- Job: closes the cleaning hatch in the side of a hydraulic oil tank.
- Seat: a steel ring welded to the tank, 320 mm outside, 240 mm bore, with eight M10 threads on a 284 mm circle. Datum: the ring's axis.
- Between them: a flat rubber gasket, 2 mm thick, the same size as the ring, to be squeezed by 0.3 mm all round.
- Oil stands up to 0.37 m above the hatch's lower edge; no other pressure.
- It is taken off by one person at oil changes, and lies about in wet, gritty places meanwhile.
- 40 machines a year, one each.

The oil pushes with only about 100 N, so strength does not set the thickness. The gasket does: the screws are 109 mm apart, and a thin sheet would lift between them and let oil weep. A flat 6 mm disc of mild steel S235 is stiff enough to press evenly, and weighs 3.8 kg, which one person holds easily while starting a screw.

It covers the ring fully at 320 mm. Eight 11 mm holes on the 284 mm circle give the M10 screws 1 mm of play, so all of them start without forcing. The holes are evenly spaced, so the cover fits in any of eight positions and either way round.

Laser cutting makes outline and holes in one pass, with no bending or machining. I have it zinc plated, not painted: paint would chip under the screw heads and where it is laid down on grit.

The model, in CadQuery:

```python
"""Hatch cover."""

import cadquery as cq

CLEAR = {8: 9, 10: 11, 12: 13.5, 16: 17.5, 20: 22}
HATCH_D = 320
HATCH_CIRCLE = 284
HATCH_SCREWS = 8
HATCH_COVER = 6

result = (
    cq.Workplane("XY")
    .circle(HATCH_D / 2)
    .polarArray(HATCH_CIRCLE / 2, 22.5, 360, HATCH_SCREWS)
    .circle(CLEAR[10] / 2)
    .extrude(HATCH_COVER)
)
```
